One frame lines up the lenses of a stereo microscope whose two light paths lean 5.5 degrees left and right from the object; 2,500 a year, at 10 to 40 C. In mm along each path, it holds lenses of 18, 14 and 20 diameter at 104.5, 171 and 229; 18 behind, three 5 mm rods run from 102.5 to 230.5, one upright and one by each path for lens carriages whose sleeves start 13.5 behind the axis. By height above the object, it stands at 182 on M3 screws 44 either side, hangs in a bore widening from 58 at 101 to 72 there, and takes zoom bushes with 17 mm pilots at 200, 45 behind and 79 apart, each on two M3 screws, one 11.1 ahead of its axis and 2.1 below, one 2.1 behind and 11.1 above, a fore-and-aft 4 mm camera rod at 236, 37.5 right, with an M4 ball plunger over it 4 behind, and at 249.5 a bridge with 30 N of camera on M3 screws 37.5 either side, 10.5 ahead and 16 behind.

Six lenses, three rods and a cross shaft must agree with each other, so one part holds them all. I die-cast it in A380 aluminium, make the bores in one jig and mill the lens seats square to each path.

Three decks carry the lenses. Each seat is 0.05 mm wider than its lens and ends in a shoulder 0.5 to 1.5 mm wide. The middle deck stops 10 mm behind the axis, so the carriage sleeves pass it at 13.5 mm. A 2.5 mm front wall and two leaning side walls tie the decks together and follow the widening bore. The back stays open, because the carriages go in from there.

The rod holes are 4.97 mm in the lowest deck and 5.00 mm in the top one: a rod slides in from above and is pressed only at its foot. Two cheeks reach back for the zoom bushes and are bored in line. Feet, cheeks and bridge pillars are milled where something seats.

The model, in build123d:

```python
"""Chassis. x runs right, y back and z up from the bench; the object lies at z = 35 (STAGE), so heights above it are z - 35."""

from functools import cache
from math import asin, cos, degrees, radians, tan
from build123d import *

X, Y, Z = Vector(1, 0, 0), Vector(0, 1, 0), Vector(0, 0, 1)
SIDES = (1, -1)  # right, left
CUT = Mode.SUBTRACT
PITCH = {2: 0.4, 2.5: 0.45, 3: 0.5, 4: 0.7, 5: 0.8, 6: 1, 7: 0.75, 22: 0.5, 26: 1}
SKIN = 2.5


def seat(at, out):
    """A place whose z points out of the face that it lies on."""
    out = Vector(out)
    return Plane(at, Y.cross(out) if abs(out.Y) < 0.7 else X - out * out.X / out.length**2, out).location


def hole(place, d, depth, tap=False, ream=False, sink=0):
    return dict(place=place, d=d, depth=depth, tap=tap, ream=ream, sink=sink)


STAGE = 35
SEAM = 213
FLANGE_T = 4
LEAN = 5.5
PATHS = [Pos(0, 0, STAGE) * Rot(0, s * LEAN, 0) for s in SIDES]
FIXED_AT = (104.5, 171, 229)
ZOOM_TRAVEL = 40
CLICKS = 10
FIXED_D, FIXED_CLEAR, FIXED_EDGE, FIXED_SAG = (18, 14, 20), (17, 11, 19), (3, 3, 1.8), 0.6  # front, middle and rear lens
SHOULDERS = [seat((0, 0, z), Z * way) * Pos(0, 0, -edge / 2 - FIXED_SAG * (1 - (clear / d) ** 2)) for z, d, clear, edge, way in zip(FIXED_AT, FIXED_D, FIXED_CLEAR, FIXED_EDGE, (-1, -1, 1))]
FIXED_PLAY = 0.05
ZOOM_SET = ZOOM_TRAVEL * 4 / (CLICKS - 1)  # carriage travel from the lowest zoom to its click at 1.6x
ROD_Y = 18
ROD_D = 5
ROD_L = 128
ZOOM_RANGE = [v * cos(radians(LEAN)) for v in (-ZOOM_SET, ZOOM_TRAVEL - ZOOM_SET)]
ZOOM_AT = Vector(0, 45, 235)
ZOOM_M = 0.5
ZOOM_TEETH = 44
ZOOM_R = ZOOM_M * ZOOM_TEETH / 2
ZOOM_TURN, INDEX = [degrees(v / ZOOM_R) for v in ZOOM_RANGE], 225
BUSHES = [seat(ZOOM_AT, X), seat(ZOOM_AT, -X) * Rot(0, 0, 90)]  # the left one's screws mirror the right one's
BUSH_PILOT, BUSH_SCREW_R, DIAL_RIB = 17, 11.3, 1.2
BUSH_SPREAD = 180 - (ZOOM_TURN[1] - ZOOM_TURN[0]) / 2 - degrees(asin((2.75 + DIAL_RIB) / BUSH_SCREW_R))
BUSH_SCREWS = [Rot(0, 0, INDEX + s * BUSH_SPREAD) * Pos(BUSH_SCREW_R, 0, 58) for s in SIDES]  # their heads also stop the zoom knob, by a rib inside its dial
CHASSIS_Y = -15
CHASSIS_Z = 136.5
CHASSIS_BACK = 22.5
DECK_Z = 265
CHEEK_X = 39.5
BRIDGE_Z = 284.5
RODS = [p * Pos(0, ROD_Y, 102.5) for p in (*PATHS, Pos(0, 0, STAGE))]
FOOT_SCREWS = [Pos(s * 44, 0, 221.78) for s in SIDES]
BRIDGE_SCREWS = [Pos(s * 37.5, y, 287) for s in SIDES for y in (-10.5, 16)]
CAMERA_ROD = Vector(37.5, -42, 271)
DETENT_Y = 4


def prism(place, points, height, taper=0, radius=0):
    """A polygon of (x, y) or (x, y, corner radius), raised from a plane and narrowing by the taper."""
    if sum(a[0] * b[1] - a[1] * b[0] for a, b in zip(points, [*points[1:], points[0]])) < 0:
        points = points[::-1]
    with BuildPart() as body:
        with BuildSketch() as plan:
            Polygon(*[p[:2] for p in points], align=None)
            for p in points:
                if r := p[2] if len(p) > 2 else radius:
                    fillet(plan.vertices().sort_by_distance((*p[:2], 0))[0], r)
        extrude(amount=height)
        if taper:
            draft(body.faces().filter_by(Axis.Z, reverse=True), Plane.XY, taper if height > 0 else -taper)
    return place * body.part


def rect(x0, x1, y0, y1):
    return [(x0, y0), (x1, y0), (x1, y1), (x0, y1)]


def both(half):
    """A right half outline, completed by its mirror image."""
    return [*half, *[(-p[0], *p[1:]) for p in half[::-1]]]


def block(x0, x1, y0, y1, z0, z1):
    return prism(Pos(0, 0, z0), rect(x0, x1, y0, y1), z1 - z0)


def front(y):
    """The plane (x, z) at y; heights run toward the viewer."""
    return Plane.XZ.offset(-y)


def turned(outer, inner=()):
    with BuildPart() as body:
        with BuildSketch(Plane.XZ):
            Polygon(*[(d / 2, z) for d, z in (*outer, *(inner or [(0, outer[0][1]), (0, outer[-1][1])])[::-1])], align=None)
        revolve(axis=Axis.Z)
    return body.part


@cache
def peg(d, z0, z1, taper=0, bore=0):
    """Round, d across at z0, narrowing toward z1."""
    return turned([(d, z0), (d - 2 * abs(z1 - z0) * tan(radians(taper)), z1)], [(bore, z0), (bore, z1)] if bore else ())


def hole_form(place, d, depth, tap, ream, sink):
    """It ends in the drill's point; under a thread the core hole runs on for three pitches."""
    pitch = PITCH[d] if tap else 0
    mouth = [(sink + 0.6, 0.3), (d, (d - sink) / 2)] if sink else [(d, 0.6)]
    core = [(d - pitch, -depth), (d - pitch, -depth - 3 * pitch)] if tap else []
    return place * turned([*mouth, (d, -depth), *core], [(0, mouth[0][1]), (0, -depth - 3 * pitch - 0.3 * (d - pitch))])


def drilled(blank, holes):
    with BuildPart() as body:
        add(blank)
        add([hole_form(**h) for h in holes], mode=CUT)
    return body.part


def sunk(places, depth):
    return [p * Pos(0, 0, -depth) for p in places]


def on_shaft(centre, side, x=0):
    return seat(centre + X * side * x, X * side)


CHASSIS_HOLES = [*[hole(p * shoulder * Pos(0, 0, 5), clear, 9) for shoulder, clear in zip(SHOULDERS, FIXED_CLEAR) for p in PATHS],
                 *[hole(p * Pos(0, 0, ROD_L + 1), ROD_D, 8, ream=True) for p in RODS], *[hole(p * seat((0, 0, -1), -Z), ROD_D - 0.03, 7, ream=True) for p in RODS],
                 hole(on_shaft(ZOOM_AT, 1, CHEEK_X), BUSH_PILOT, 2 * CHEEK_X + 1, ream=True), *[hole(b * p, 3, 7.5, tap=True) for b in BUSHES for p in sunk(BUSH_SCREWS, 58 - CHEEK_X)],
                 *[hole(seat((p.position.X, 0, SEAM + FLANGE_T), -Z), 3.4, 6) for p in FOOT_SCREWS],
                 *[hole(Pos(p.position.X, p.position.Y, BRIDGE_Z), 3, 7, tap=True) for p in BRIDGE_SCREWS],
                 hole(Pos(CAMERA_ROD.X, DETENT_Y, BRIDGE_Z), 4, 12, tap=True), hole(seat((CAMERA_ROD.X, CHASSIS_Y, CAMERA_ROD.Z), -Y), 4.03, 38.5, ream=True)]


def cast_chassis():
    face, deep, flange = front(CHASSIS_Y), CHASSIS_Y - CHASSIS_BACK, SEAM + FLANGE_T
    with BuildPart() as chassis:
        add(prism(face, both([(23.5, CHASSIS_Z), (31.3, 218), (40, 218), (40, DECK_Z)]), -SKIN, 1))
        add(prism(face, rect(-22, 22, CHASSIS_Z, 142.5), -27, 1))  # three lens decks
        add(prism(face, rect(-15, 15, CHASSIS_Z, 141), deep, 1))
        add(prism(face, rect(-28, 28, 203.5, 208.5), -25, 1))
        add(prism(face, rect(-38, 38, DECK_Z - 5.5, DECK_Z), -27, 1))
        add(prism(face, rect(-38, 38, DECK_Z - 4.5, DECK_Z), deep, 1))
        add(prism(face, rect(-37, 37, 247, 249), -4.5, 1))  # ribs
        for s in SIDES:
            add(prism(face, rect(s * 7, s * 9, 206, 263), -4.5, 1))
            add(prism(face, [(s * 23.5, CHASSIS_Z), (s * 31.3, 218), (s * 28, 218), (s * 20.2, CHASSIS_Z)], -27, 1))
            add(prism(face, rect(s * 29, s * 47, flange - 0.8, 222), -25, 1))  # foot, on the rim of the bore that the chassis hangs in
            add(prism(face, rect(s * 36.5, s * 40, 218, DECK_Z), deep, 1))
            add(prism(face, rect(s * 33.8, s * 41.1, 219.5, 250.5), -74.5, 1))  # cheek for the zoom bush
            add(prism(face, rect(s * 33.9, s * 41.1, 263, BRIDGE_Z + 1), deep, 1))  # pillar for the bridge
    return chassis.part


with BuildPart() as chassis:
    add(cast_chassis())
    split(bisect_by=Plane.XY.offset(BRIDGE_Z), keep=Keep.BOTTOM)
    for s in SIDES:
        add(block(s * 32.5, s * 50, -20, 20, 210, SEAM + FLANGE_T), mode=CUT)
        add(block(s * CHEEK_X, s * 50, 26, 70, 210, 260), mode=CUT)
    add([p * shoulder * peg(d + FIXED_PLAY, 0, 6) for shoulder, d in zip(SHOULDERS, FIXED_D) for p in PATHS], mode=CUT)

result = drilled(chassis.part, CHASSIS_HOLES)
```
